This part spreads propane evenly to the 24 jets of an outdoor wok burner and carries the whole burner in its stand. Datum: the jet circles' centre, on the brackets' top face; x points to the inlet.

- Nozzles: M10x1, 10 mm long, upright, each under a 14.3 mm hexagon that needs a flat, gas-tight seat. Eight on a 90 mm circle from 22.5°, sixteen on a 155 mm circle from 0°. All seats at one height, 30 mm at most. Tightening pulls each with 5 kN.
- Total orifice area: 3.8 mm².
- Feed pipe: R1/2 taper on the x axis, 11 mm engaged, tip at x = 126.
- Stand: M6 screws on a 218 mm circle at 60°, 180° and 300°; clear over 200 mm between brackets and 30 mm below. The inlet may pass between brackets.
- Air must rise through the centre to the inner flames.
- Hose pull: 30 N m at the inlet.
- Gas 30 kPa, test 150 kPa; flames above, rain, spills.
- 10,000 a year.

A closed ring with 24 threaded seats suits a sand casting in grey iron, with a core for the gas space. Welding in as many bosses would give 24 more joints to leak.

The chamber is 13 mm high and 64 mm wide, some 200 times the orifice area, so every nozzle sees the same pressure. Roof and floor are 5.5 mm. Pads 5.5 mm high bring the metal under each nozzle to 11 mm, which takes the whole 10 mm thread. They are 17 mm across, to seat a hexagon 16.5 mm over its corners, and are faced after casting.

The core is held through the inlet and two floor holes. Those are tapped for half-inch plugs, in 30 mm bosses. Outside faces of the ring have 5° of draft.

The inlet collar is 38 mm across, which leaves 8.5 mm of iron round the wedging taper. Three lugs, 8.5 mm thick with 8 mm holes, rest on the brackets. The 46 mm centre opening lets air up. Heat-resistant paint keeps off rust.

The model, in FreeCAD:

```python
"""Manifold."""

import FreeCAD as App
import Part
from FreeCAD import Vector
from math import cos, hypot, radians, sin, sqrt, tan

g12_d = 20.955
g12_drill = 19
ring_r, eye_r, ring_h, ring_edge, seam_step, cast_draft = 97.5, 23, 24, 3, 0.8, 5
wall, side_wall, chamber_edge, core_draft = 5.5, 5, 3, 2  # gas chamber
jet_circles = [(45, 8, 22.5), (77.5, 16, 0)]  # radius, count, first angle
pad_d, pad_h, pad_waist_d, pad_waist_h, pad_blend = 17, 5.5, 19.5, 3, 2.5
lug_count, lug_circle_r, lug_hole, lug_sink_d = 3, 109, 8, 11
lug_r, lug_side, lug_flank, lug_h, lug_edge, lug_blend = 12, 30, 25, 8.5, 2, 3
throat_x, throat_w, throat_d, throat_blend, collar_x, collar_d, inlet_x = 88, 43, 32, 2, 112, 38, 137
dimple_x, dimple_d, dimple_depth = 125.5, 4.5, 3  # blind
core_d, inlet_tap_depth, inlet_drill_depth, inlet_sink_d = 16, 18, 24, 22  # cored passage and inlet thread
boss_d, boss_circle_r, boss_angles = 30, 60, (120, 240)  # bosses round the core prints, slim enough for the floor to feed them
foot_m = 10
axis_z = collar_d / 2
pad_z = ring_h / 2 + pad_h
drill_point = 0.3  # length of a 118 degree point, in diameters

origin, along, up, down = Vector(0, 0, 0), Vector(1, 0, 0), Vector(0, 0, 1), Vector(0, 0, -1)


def polar(radius, angle):
    return Vector(radius * cos(radians(angle)), radius * sin(radians(angle)), 0)


jet_places = [polar(radius, first + 360 * i / count) for radius, count, first in jet_circles for i in range(count)]
boss_places = [polar(boss_circle_r, angle) for angle in boss_angles]
lug_angles = [180 + 360 * i / lug_count for i in range(lug_count)]


def rounded(points, corners, radius):
    """A closed wire through the points, with the numbered corners rounded; the first point stays sharp."""
    edges, last = [], points[0]
    for i in range(1, len(points)):
        p = points[i]
        if i not in corners:
            edges.append(Part.makeLine(last, p))
            last = p
            continue
        back = (points[i - 1] - p).normalize()
        ahead = (points[(i + 1) % len(points)] - p).normalize()
        half = back.getAngle(ahead) / 2
        start = p + back * (radius / tan(half))
        end = p + ahead * (radius / tan(half))
        middle = p + (back + ahead).normalize() * (radius / sin(half) - radius)
        edges.append(Part.makeLine(last, start))
        edges.append(Part.Arc(start, middle, end).toShape())
        last = end
    edges.append(Part.makeLine(last, points[0]))
    return Part.Wire(edges)


def turned(wire, axis):
    """The profile turned full circle about an axis through the origin."""
    solid = Part.Face(wire).revolve(origin, axis, 360)
    if solid.Volume < 0:
        solid.reverse()
    return solid


def slot(x, length, diameter):
    """A slot across the inlet's axis."""
    r = diameter / 2
    s = length / 2 - r
    a, b, c, d = Vector(x, -s, r), Vector(x, s, r), Vector(x, s, -r), Vector(x, -s, -r)
    return Part.Wire([
        Part.makeLine(a, b),
        Part.Arc(b, Vector(x, s + r, 0), c).toShape(),
        Part.makeLine(c, d),
        Part.Arc(d, Vector(x, -s - r, 0), a).toShape(),
    ])


def ring_half(radius):
    """The ring and the inlet's throat, on one side of the parting."""
    top, lean = ring_h / 2, tan(radians(cast_draft))
    throat = Part.makeLoft(
        [slot(throat_x, throat_w, ring_h - 2), slot(collar_x + 2, throat_d, throat_d - 1)], True, False
    ).common(Part.makeBox(400, 400, 100, Vector(-200, -200, 0)))
    profile = [
        Vector(eye_r, 0, 0),
        Vector(radius, 0, 0),
        Vector(radius - top * lean, 0, top),
        Vector(eye_r + top * lean, 0, top),
    ]
    ring = turned(rounded(profile, (2, 3), ring_edge), up)
    half = throat.fuse(ring).removeSplitter()

    # blend the throat into the ring's rim
    def at_rim(e):
        box = e.BoundBox
        return (
            box.XMin > throat_x and box.XMax < radius
            and box.YMin > -throat_w and box.YMax < throat_w
            and e.CenterOfMass.z > 1 and box.YLength > 0.1
        )

    return half.makeFillet(throat_blend, [e for e in half.Edges if at_rim(e)])


def lug_outline(inset, z):
    """Corners of the lug at height z, from toe to toe round the heel."""
    flank = radians(lug_flank)
    toe = ((lug_r - inset) * sin(flank), (lug_r - inset) * cos(flank))
    heel_x = lug_r * sin(flank) - lug_side * cos(flank) + inset
    heel_y = toe[1] + (toe[0] - heel_x) * tan(flank)
    return [Vector(toe[0], toe[1], z), Vector(heel_x, heel_y, z),
            Vector(heel_x, -heel_y, z), Vector(toe[0], -toe[1], z)]


def make_lug():
    """One drafted lug, its hole on the Z axis and its heel towards -X."""
    inset = lug_h * tan(radians(cast_draft))
    low, high = lug_outline(0, 0), lug_outline(inset, lug_h)
    faces = [
        Part.Face(Part.makePolygon([low[i], low[i + 1], high[i + 1], high[i], low[i]]))
        for i in range(3)
    ]
    faces.append(Part.makeLine(low[3], high[3]).revolve(origin, up, 180 - 2 * lug_flank))
    for points, nose in ((low, Vector(lug_r, 0, 0)), (high, Vector(lug_r - inset, 0, lug_h))):
        edges = [Part.makeLine(points[i], points[i + 1]) for i in range(3)]
        edges.append(Part.Arc(points[3], nose, points[0]).toShape())
        faces.append(Part.Face(Part.Wire(edges)))
    lug = Part.makeSolid(Part.makeShell(faces))
    if lug.Volume < 0:
        lug.reverse()
    return lug.makeFillet(lug_edge, [e for e in lug.Edges if e.BoundBox.ZMin > lug_h - 0.01])


def ring_blank():
    """The manifold's outside: ring, lugs, inlet, jet pads and the bosses round the core prints. The lower half stands out at the seam."""
    top = ring_h / 2
    lug = make_lug().translated(Vector(lug_circle_r, 0, 0))
    lugs = [lug.rotated(origin, up, angle) for angle in lug_angles]

    def at_lug_root(e):
        c = e.CenterOfMass
        return c.z > 1 and c.x < throat_x and abs(hypot(c.x, c.y) - ring_r) < 4

    blank = ring_half(ring_r - seam_step).multiFuse(lugs).removeSplitter()
    blank = blank.makeFillet(lug_blend, [e for e in blank.Edges if at_lug_root(e)])
    blank = blank.fuse(ring_half(ring_r).rotated(origin, along, 180))

    profile = [
        Vector(collar_x, 0, 0),
        Vector(inlet_x, 0, 0),
        Vector(inlet_x, g12_d / 2, 0),
        Vector(inlet_x - 0.5, collar_d / 2, 0),
        Vector(collar_x + 4, collar_d / 2, 0),
        Vector(collar_x - 1, top + 2, 0),
    ]
    collar = turned(rounded(profile, (3, 4), ring_edge - 1), along)

    waist, foot = Vector(pad_waist_d / 2, 0, pad_waist_h), Vector(pad_waist_d / 2 + pad_blend, 0, 0)
    chord, blend_r = foot - waist, 3 * pad_blend
    sag = blend_r - sqrt(blend_r ** 2 - (chord.Length / 2) ** 2)
    middle = (waist + foot) * 0.5 + Vector(chord.z, 0, -chord.x) * (sag / chord.Length)
    corners = [foot, origin, Vector(0, 0, pad_h), Vector(pad_d / 2, 0, pad_h), waist]
    edges = [Part.makeLine(a, b) for a, b in zip(corners, corners[1:])]
    edges.append(Part.Arc(waist, middle, foot).toShape())
    pad = turned(Part.Wire(edges), up)
    pads = [pad.translated(place + Vector(0, 0, top)) for place in jet_places]

    boss_h = axis_z - top
    bosses = [
        Part.makeCone(boss_d / 2, boss_d / 2 - boss_h * tan(radians(cast_draft)), boss_h,
                      place - Vector(0, 0, top), down)
        for place in boss_places
    ]
    blank = blank.multiFuse([collar] + pads + bosses).removeSplitter()
    roots = [
        e for e in blank.Edges
        if not e.Degenerated and isinstance(e.Curve, Part.Circle) and abs(e.Curve.Radius - boss_d / 2) < 0.01
    ]
    return blank.makeFillet(ring_edge, roots)


def gas_room(prints=0):
    """The ring chamber with its inlet and core holes; prints carry them on past the casting."""
    half = ring_h / 2 - wall
    inner, outer = eye_r + side_wall, ring_r - seam_step - side_wall
    lean = half * tan(radians(cast_draft))
    profile = [
        Vector(inner, 0, 0),
        Vector(inner + lean, 0, -half),
        Vector(outer - lean, 0, -half),
        Vector(outer, 0, 0),
        Vector(outer - lean, 0, half),
        Vector(inner + lean, 0, half),
    ]
    chamber = turned(rounded(profile, (1, 2, 4, 5), chamber_edge), up)
    passage = turned(Part.makePolygon([
        Vector(outer - 8, 0, 0),
        Vector(inlet_x + prints, 0, 0),
        Vector(inlet_x + prints, core_d / 2, 0),
        Vector(outer + 10, core_d / 2, 0),
        Vector(outer - 7, half - 1, 0),
        Vector(outer - 8, 0, 0),
    ]), along)
    core_h = axis_z + prints
    cores = [
        Part.makeCone(core_d / 2, core_d / 2 - core_h * tan(radians(core_draft)), core_h, place, down)
        for place in boss_places
    ]
    return chamber.multiFuse([passage] + cores)


manifold = ring_blank().cut(gas_room())
for place in jet_places:
    manifold = manifold.cut(Part.makeCylinder(foot_m / 2, pad_z, place))
for angle in lug_angles:
    place = polar(lug_circle_r, angle) + Vector(0, 0, lug_h)
    manifold = manifold.cut(Part.makeCylinder(lug_hole / 2, lug_h + 1, place, down))
    manifold = manifold.cut(Part.makeCone(lug_sink_d / 2, 0, lug_sink_d / 2, place, down))
for place in boss_places:
    manifold = manifold.cut(Part.makeCylinder(g12_d / 2, axis_z, place, down))

# Rp1/2 inlet
tapped, drilled = inlet_x - inlet_tap_depth, inlet_x - inlet_drill_depth
inlet = turned(Part.makePolygon([
    Vector(drilled - drill_point * g12_drill, 0, 0),
    Vector(inlet_x, 0, 0),
    Vector(inlet_x, inlet_sink_d / 2, 0),
    Vector(inlet_x - (inlet_sink_d - g12_d) / 2, g12_d / 2, 0),
    Vector(tapped, g12_d / 2, 0),
    Vector(tapped, g12_drill / 2, 0),
    Vector(drilled, g12_drill / 2, 0),
    Vector(drilled - drill_point * g12_drill, 0, 0),
]), along)

dimple = Part.makeCylinder(dimple_d / 2, dimple_depth + 1, Vector(dimple_x, 0, collar_d / 2 - dimple_depth))

result = manifold.cut(inlet).cut(dimple)
Part.show(result)
```
